- Gives a linear guide a straight, flat seat on the front of a welded steel beam.
- Beam: the face is a hollow section with a 6 mm wall, too thin to tap for the guide and not straight after welding.
- Guide: size 25, rail 23 mm wide. M6 screws every 60 mm, the first 30 mm from the end, reach 12 mm below the rail's foot. One line is 6,840 mm long, of two butted rails; their joint lies 540 mm from the middle.
- Two parallel lines, 210 mm apart, must lie in one plane.
- Load from a 90 kg carriage: 0.9 kN down and about 0.6 kN outward.
- Flat bar comes in 6 m lengths.
- 240 a year, two to a line.

A line is longer than stock bar, so two pads of 3,420 mm make one seat. They meet in the middle, 540 mm from the rails' joint, so the rail bridges the pads' joint.

Accuracy has to come after the heat. The pads are 20 mm S235 flat bar, welded to the beam, which is then stress-relieved. Only then are both lines milled to 14.6 mm, drilled and tapped in one setting. The 5.4 mm of allowance takes up the beam's distortion.

What remains still holds the 12 mm of screw, with 2.6 mm to spare before the tube. Each pad has 57 M6 holes at 60 mm pitch, 30 mm from its ends, so the pitch carries on across the joint. A width of 40 mm leaves 8.5 mm beside the rail on each side, which keeps its foot away from the welds.

The part in build123d (millimetres):

```python
"""Guide pad. Two make one seat; they are welded to the straightened beam, which is then stress-relieved. Both seats are milled, drilled and tapped in one setting."""

from build123d import *

FRONT = (0, -1, 0)


def pair(half, middle=0):
    return middle - half, middle + half


def row(count, pitch, middle=0):
    return [middle + (k - (count - 1) / 2) * pitch for k in range(count)]


def grid(xs, ys, zs):
    """All points with one of the xs, one of the ys and one of the zs; each may be a single number."""
    xs, ys, zs = ([v] if isinstance(v, (int, float)) else v for v in (xs, ys, zs))
    return [(x, y, z) for x in xs for y in ys for z in zs]


GUIDE_LS = (3960, 2880)
GUIDE_PITCH = 60
PAD_L = sum(GUIDE_LS) / 2
PAD_W = 40
PAD_T = 14.6
STANDING = (Align.CENTER, Align.CENTER, Align.MIN)


def block(x, y, z, mode=Mode.ADD):
    """A box between two x, two y and two z."""
    with Locations((min(x), min(y), min(z))):
        Box(abs(x[1] - x[0]), abs(y[1] - y[0]), abs(z[1] - z[0]), align=Align.MIN, mode=mode)


def seats(points, way):
    """Places at the points, with z along way."""
    return [Plane(p, z_dir=way).location for p in points]


def bosses(points, way, d, length, mode=Mode.ADD):
    with Locations(*seats(points, way)):
        Cylinder(d / 2, length, align=STANDING, mode=mode)


def holes(points, way, d, depth):
    bosses(points, way, d, depth, Mode.SUBTRACT)


def guide_screws(length):
    return row(round(length / GUIDE_PITCH), GUIDE_PITCH)


with BuildPart() as pad:
    block(pair(PAD_L / 2), (-PAD_T, 0), pair(PAD_W / 2))
    holes(grid(guide_screws(PAD_L), 0, 0), FRONT, 6, PAD_T)

result = pad.part
```
